This piece carries a lifting arm on its main pivot. The arm is a 90 mm square S355 tube with 6 mm walls, and the pivot crosses it at mid-height. Use the arm's centre plane as datum. Two needle bearing cups, 52 mm outside and 25 mm wide, press in from the two sides, each with a 4 mm seal of the same diameter outside it. They run on a 45 mm sleeve, 98 mm long, clamped in the mast. A 2 mm thrust washer, 60 mm across, goes on each side within that length, with about 0.2 mm of play per side. The arm swings 30° each way. A cup sees up to 37 kN when the load hangs to one side, so keep the cups far apart. Yearly need: 40.

The twisting load sets the length: the wider apart the cups, the less each carries. Two washers and the play leave 93.6 mm of the 98 mm sleeve, and the boss uses all of it. It stands 1.8 mm proud of the tube on each side, so the washers run on the boss and not on the arm.

The bore is 51.97 mm, a 0.03 mm press for cups and seals. With 68 mm outside, the wall behind the cups is 8 mm. That diameter still passes 5 mm clear of the tube's top and bottom walls, which carry most of the arm's bending.

I turn it from S355 bar and bevel the ends 4 × 6 mm for the weld. The face left inside the bevel is 60 mm across, matching the washer. Facing and boring to size come after welding, since the heat would spoil a finished seat.

The part in build123d (millimetres):

```python
"""Main boss."""

from build123d import *

LEAD_IN = 0.5
BEVEL_W, BEVEL_L = 4, 6  # the groove for the weld round a boss or sleeve
SEAT_GRIP = 0.03
LIGHT_NEEDLES = dict(bore=25, od=32, width=20, count=34)
HEAVY_NEEDLES = dict(bore=45, od=52, width=25, count=59)
MAIN_BOSS_D = 68
BOSS_L = 93.6
NEEDLE_SEAT, ARM_SEAT = [size["od"] - SEAT_GRIP for size in (LIGHT_NEEDLES, HEAVY_NEEDLES)]
d = MAIN_BOSS_D
length = BOSS_L
bore = ARM_SEAT

end = length / 2
with BuildPart() as boss:
    with BuildSketch(Plane.XZ):
        Polygon((0, -end), (d / 2 - BEVEL_W, -end), (d / 2, BEVEL_L - end), (d / 2, end - BEVEL_L), (d / 2 - BEVEL_W, end), (0, end), align=None)
    revolve(axis=Axis.Z)
    Hole(bore / 2)
    chamfer(boss.edges().filter_by(GeomType.CIRCLE).group_by(SortBy.RADIUS)[0], LEAD_IN)

result = boss.part
```
